This plate carries a six-strut positioner and bolts to a flat bed from above with M4 screws; 200 a year. Datum: centre of the underside, with three frames at −30°, 90° and 210° (u outward, w across).

In each frame:
- Two strut mounts, soles 34 (u) × 16 (w), centred at u 64.5, w ±66.5, 4 mm up. Two level M2.5 screws, 14 mm either side of the mount's middle and 3.4 above its sole, draw it against a face at w ±58.5. A 2.5 mm dowel stands at w ±67.5.
- A fork ear needs free room within 9 mm of u 64.5, w ±63.
- A connector box: M2.5 screws at (102.7, ±18.8), M2 at (87.3, ±25.9). Its board hangs 7 mm up, u 65 to 99.3, w ±19.
- Two 6 mm cables, 11 mm up, come in at 45° to u, 35.2 mm off centre, through ports 10.5 wide.
- A bonding wire from each mount ends under an M2 screw in the plate's top, at (86.2, ±64.5).

Each strut pushes or pulls up to 450 N. Keep 70 mm clear in the middle. A name plate, 16.6 × 41.6 × 0.5, is glued into the top at 30°, its middle 58.5 mm from the centre and its long side across.

The six soles and their walls set the machine's geometry, so they are milled in one clamping, from 6061-T6. The plate is 12 mm thick. Pockets 8 mm deep leave the 4 mm floor at sole height, and walls tall enough for the level screws.

The mounts' outer corners lie √(81.5² + 74.5²) = 110.4 mm from the centre, so a diameter of 224 mm supports them fully. Each pocket is 38.5 mm wide for a 34 mm mount, which keeps its 2.25 mm corner radii clear of the sole. It opens to the rim, so a driver reaches the screws. Their threads are 7 mm deep in the wall, and between them a 9.5 mm radius gives the fork ear its room.

A well under each box takes the board, and notches 11.5 mm wide lead the cables in. The aperture is 80 mm. The bed screws are counterbored. The plate is anodised. That layer insulates, so the six M2 threads for the bonding wires are cut after it.

CAD program (CadQuery, mm):

```python
"""Base."""

import math
import cadquery as cq

LOBES = (-30, 90, 210)
SCALLOPS = (-90, 30, 150)
STRUT_U = 64.5
FOOT_W = 66.5
FLOOR = 4  # what is left of the plate under a mount
LEAD_IN = 0.3  # also on edges that a hand meets
PITCH = {2: 0.4, 2.5: 0.45, 3: 0.5, 4: 0.7, 6: 1}
CLEAR = {2: 2.4, 2.5: 2.9, 3: 3.4, 4: 4.5}
POINT, JIG_POINT = 140, 118  # of the drills
MOUNT_L = 34
MOUNT_W = 16
MOUNT_SCREW_X = 14
MOUNT_SCREW_H = 3.4
DOWEL_SEAT_D = 2.48
DOWEL_SEAT_L = 3.3
DOWEL_Y = 1
BASE_D, BASE_T, BASE_FLAT, APERTURE, PLATE_EDGE = 224, 12, 109, 80, 0.8
BASE_SCALLOP = (148, 52)  # centre from the axis, radius
CORNER_R = 2.25
POCKET_U = (STRUT_U - MOUNT_L / 2 - CORNER_R, STRUT_U + MOUNT_L / 2 + CORNER_R)
POCKET_W = FOOT_W - MOUNT_W / 2
RELIEF_W, RELIEF_R, NOSE_R = 63, 9.5, 3  # room for the fork's inner ear; the tip between two pockets
NOTCH_ANGLE, NOTCH_ACROSS, NOTCH_MOUTH_R, WEDGE_R = 45, (-41, -29.5), 6, 0.9
WELL_U, WELL_W, WELL_R = (64, 100.3), 20, 6  # under a box
BOLT_RIM, BOLT_NOSE_R, BOLT_SINK = (87.7, 53.7), 77.7, (8.5, 5)  # counterbored for ISO 4762 M4
INNER_CIRCLE_R, INNER_BOLT_ANGLE, INNER_SINK, INNER_TAP_ANGLE = 50, 30, (7.5, 5), 40
TAP_RIM, TAP_NOSE_R = (81.9, 47.8), 85
BASE_EARTH = (86.2, 64.5)
MOUNT_TAP, BASE_TAP = (7, 9), (6, 8)  # thread and drill depth in a pocket's wall and in the top
LABEL = (17, 42)
LABEL_R = 4
LABEL_AT = 58.5
LABEL_T = 0.5
RIM_TIP_R = 1.2
LID_SCREW = (102.7, 18.8)
TAB_SCREW = (80, -43.4)
ROOT2 = math.sqrt(2)


def turn(point, angle):
    c, s = math.cos(math.radians(angle)), math.sin(math.radians(angle))
    return (point[0] * c - point[1] * s, point[0] * s + point[1] * c)


def circle_of(radius, angles, start=0):
    return [turn((radius, 0), start + a) for a in angles]


def both_sides(point):
    return [(point[0], side * point[1]) for side in (-1, 1)]


def sixfold(point):
    """A point of the lobe's frame on both sides of every lobe."""
    return [turn(p, a) for a in LOBES for p in both_sides(point)]


def cut_sixfold(body, tool):
    """Cut with a tool of the lobe's frame on both sides of every lobe."""
    for a in LOBES:
        for t in (tool, tool.mirror("XZ")):
            body = body.cut(t.rotate((0, 0, 0), (0, 0, 1), a))
    return body


def in_notch(along, across):
    return turn((along, across), NOTCH_ANGLE)


def on_rim(across, d=BASE_D):
    """How far along a line that passes the centre at this distance the rim lies."""
    return math.sqrt(d**2 / 4 - across**2)


def near(places, within=1.5):
    """A filter for the upright edges at these places."""
    return lambda e: any(math.dist(e.Center().toTuple()[:2], p) < within for p in places)


def point_of(d, angle=POINT):
    return d / 2 / math.tan(math.radians(angle / 2))


def blind(d, depth, thread, point=POINT):
    """A blind hole from z = 0 down; thread is the depth to which it is tapped to d."""
    core = d - PITCH[d]
    return (
        cq.Workplane("XZ")
        .polyline(
            [
                (0, 1),
                (d / 2, 1),
                (d / 2, -thread),
                (core / 2, -thread),
                (core / 2, -depth),
                (0, -depth - point_of(core, point)),
            ]
        )
        .close()
        .revolve(360, (0, 0, 0), (0, 1, 0))
    )


BASE_BOLTS = sixfold(BOLT_RIM) + circle_of(BOLT_NOSE_R, SCALLOPS)
BASE_INNER_BOLTS = sixfold(turn((INNER_CIRCLE_R, 0), INNER_BOLT_ANGLE))
BASE_M3 = sixfold(TAP_RIM) + circle_of(TAP_NOSE_R, SCALLOPS) + sixfold(turn((INNER_CIRCLE_R, 0), INNER_TAP_ANGLE))
BASE_M2 = sixfold(BASE_EARTH) + sixfold(in_notch(*TAB_SCREW))
BASE_LID_HOLES = sixfold(LID_SCREW)
BASE_DOWELS = sixfold((STRUT_U, FOOT_W + DOWEL_Y))


def base_outline(height):
    scallops = (
        cq.Workplane("XY")
        .polarArray(BASE_SCALLOP[0], SCALLOPS[0], 360, len(SCALLOPS))
        .circle(BASE_SCALLOP[1])
        .extrude(height)
    )
    flat = (
        cq.Workplane("XY")
        .box(10, BASE_D / 2, height, centered=(True, True, False))
        .translate((BASE_FLAT + 5, 0, 0))
        .rotate((0, 0, 0), (0, 0, 1), LOBES[2])
    )
    return (
        cq.Workplane("XY")
        .transformed(rotate=(0, 0, SCALLOPS[1]))  # the seam falls in a scallop
        .circle(BASE_D / 2)
        .extrude(height)
        .cut(scallops)
        .cut(flat)
    )


def base_lands(height):
    """What stands above the floor: the outline less joint pockets, cable notches and the wells under the boxes."""
    far = BASE_D / 2 + 10
    pocket = [(POCKET_U[0], POCKET_W), (POCKET_U[1], POCKET_W), (POCKET_U[1], far), (POCKET_U[0], far)]
    horn, heel = (WELL_W - NOTCH_ACROSS[0] * ROOT2, WELL_W), (WELL_U[0], WELL_U[0] + NOTCH_ACROSS[1] * ROOT2)
    notch = [
        (WELL_U[0], -1),
        (WELL_U[1], -1),
        (WELL_U[1], WELL_W),
        horn,
        in_notch(far, NOTCH_ACROSS[0]),
        in_notch(far, NOTCH_ACROSS[1]),
        heel,
    ]
    relief = cq.Workplane("XY").center(STRUT_U, RELIEF_W).circle(RELIEF_R).extrude(height)
    lands = base_outline(height)
    lands = cut_sixfold(lands, cq.Workplane("XY").polyline(pocket).close().extrude(height).union(relief))
    lands = cut_sixfold(lands, cq.Workplane("XY").polyline(notch).close().extrude(height))
    for places, radius in (
        (sixfold(pocket[0]) + sixfold(pocket[1]), CORNER_R),
        (sixfold(heel) + sixfold(notch[2]), WELL_R),
        (circle_of(2 * POCKET_U[0], SCALLOPS), NOSE_R),
        (sixfold(in_notch(on_rim(NOTCH_ACROSS[1]), NOTCH_ACROSS[1])), NOTCH_MOUTH_R),
        (sixfold(horn), RIM_TIP_R),
        (
            sixfold((POCKET_U[1], on_rim(POCKET_U[1])))
            + sixfold(in_notch(on_rim(NOTCH_ACROSS[0]), NOTCH_ACROSS[0])),
            WEDGE_R,
        ),
    ):
        lands = lands.edges("|Z").filter(near(places)).fillet(radius)
    return lands


top = cq.Workplane("XY", origin=(0, 0, BASE_T))
floor = cq.Workplane("XY", origin=(0, 0, FLOOR))

base = base_outline(FLOOR).union(base_lands(BASE_T - FLOOR).translate((0, 0, FLOOR)))
base = base.copyWorkplane(top).hole(APERTURE)
base = base.edges(">Z").chamfer(PLATE_EDGE)
base = base.edges("<Z").chamfer(LEAD_IN)

scallop_edge = cq.Workplane(
    obj=cq.Solid.makeCone(BASE_SCALLOP[1], BASE_SCALLOP[1] + PLATE_EDGE, PLATE_EDGE)
).translate((BASE_SCALLOP[0], 0, FLOOR - PLATE_EDGE))
for angle in SCALLOPS:
    base = base.cut(scallop_edge.rotate((0, 0, 0), (0, 0, 1), angle))

label = (
    cq.Workplane("XY")
    .box(LABEL[0], LABEL[1], LABEL_T, centered=(True, True, False))
    .edges("|Z")
    .fillet(LABEL_R)
    .translate((LABEL_AT, 0, BASE_T - LABEL_T))
    .rotate((0, 0, 0), (0, 0, 1), SCALLOPS[1])
)
base = base.cut(label)

for places, (d, depth) in ((BASE_BOLTS, BOLT_SINK), (BASE_INNER_BOLTS, INNER_SINK)):
    base = base.copyWorkplane(top).pushPoints(places).cboreHole(CLEAR[4], d, depth)
base = base.copyWorkplane(top).pushPoints(BASE_M3).hole(3)
for places, d in ((BASE_LID_HOLES, 2.5), (BASE_M2, 2)):
    tapped = blind(d, BASE_TAP[1], BASE_TAP[0]).val()
    base = base.copyWorkplane(top).pushPoints(places).cutEach(lambda loc: tapped.moved(loc), True)
base = (
    base.copyWorkplane(floor)
    .pushPoints(BASE_DOWELS)
    .cskHole(DOWEL_SEAT_D, DOWEL_SEAT_D + 2 * LEAD_IN, 90, depth=DOWEL_SEAT_L)
)

wall_hole = blind(2.5, MOUNT_TAP[1], MOUNT_TAP[0], JIG_POINT).rotate((0, 0, 0), (1, 0, 0), -90)
for x in (-MOUNT_SCREW_X, MOUNT_SCREW_X):
    base = cut_sixfold(base, wall_hole.translate((STRUT_U + x, POCKET_W, FLOOR + MOUNT_SCREW_H)))

result = base
```
